A rover's 4.4 kg battery pack stands on a flat floor and is held down by two of these. Crews must be able to free it with a hand key.
- Pack: 160 mm wide and 115 mm high, on foam mats that should be squeezed from 6 to 4 mm.
- Across its top run two grooves, 31 mm wide and 2 mm deep, one for each holder.
- M5 nuts lie under the floor, 100 mm to each side of the pack's middle, in line with each groove.
- The floor ends 115 mm from the middle.
- Load: a kerb stops the 52 kg rover with 1000 N, from ahead or from the side. The pack's share is 85 N, or 42 N for each holder.
- 40 a year.

A folded hat of 1.52 mm 5052 sheet goes over the pack and ends in two feet. It is a plain laser-cut strip with four bends and two holes.

Its height sets the squeeze: 4 + 115 - 2 = 117 mm under the top, so tightening the feet to the floor presses the mats to 4 mm. At 30 mm wide the strap lies in the 31 mm groove and keys the pack fore and aft. The legs stand 2 mm off the pack's sides, and the feet end at 112 mm, just inside the floor's edge.

Sideways is the hard case, because the legs bend across their thin side. Taken as a portal with fixed leg ends, 42 x 117 / 4 = 1230 N mm on a section modulus of 11.6 mm³ gives 106 MPa, against a yield of about 190. One M5 screw in each foot frees the strap.

CAD program (FreeCAD, mm):

```python
"""Battery strap."""

import FreeCAD as App
import Part
from FreeCAD import Vector

THIN = 1.52
CLEAR = {3: 3.4, 4: 4.5, 5: 5.5, 6: 6.6, 8: 9}
BEARER_X = 100
FLOOR_PLATE = (230, 300)
BATTERY = (160, 200, 115)
STRAP_W = 30
STRAP_SUNK = 2
MAT_SQUEEZED = 4
Z = Vector(0, 0, 1)
SIDES = (-1, 1)


def fillet_at(shape, radius, corners):
    """Round the edges across the strip whose middles are at the corners (x, z)."""
    middles = [Vector(x, 0, z) for x, z in corners]
    edges = [e for e in shape.Edges if any(e.CenterOfMass.isEqual(m, 0.001) for m in middles)]
    return shape.makeFillet(radius, edges)


STRAP_H = MAT_SQUEEZED + BATTERY[2] - STRAP_SUNK  # under its top
STRAP_X, STRAP_END = BATTERY[0] / 2 + 2, FLOOR_PLATE[0] / 2 - 3

x, top = STRAP_X + THIN, STRAP_H + THIN  # its outside
section = [
    (-STRAP_END, 0), (-STRAP_X, 0), (-STRAP_X, STRAP_H),
    (STRAP_X, STRAP_H), (STRAP_X, 0), (STRAP_END, 0),
    (STRAP_END, THIN), (x, THIN), (x, top),
    (-x, top), (-x, THIN), (-STRAP_END, THIN),
]
points = [Vector(px, -STRAP_W / 2, pz) for px, pz in section]
strap = Part.Face(Part.makePolygon(points + points[:1])).extrude(Vector(0, STRAP_W, 0))

# The bends: THIN inside, twice that outside
strap = fillet_at(strap, 2 * THIN, [(s * STRAP_X, 0) for s in SIDES] + [(s * x, top) for s in SIDES])
strap = fillet_at(strap, THIN, [(s * STRAP_X, STRAP_H) for s in SIDES] + [(s * x, THIN) for s in SIDES])

for s in SIDES:
    strap = strap.cut(Part.makeCylinder(CLEAR[5] / 2, THIN, Vector(s * BEARER_X, 0, 0), Z))

result = strap
Part.show(result)
```
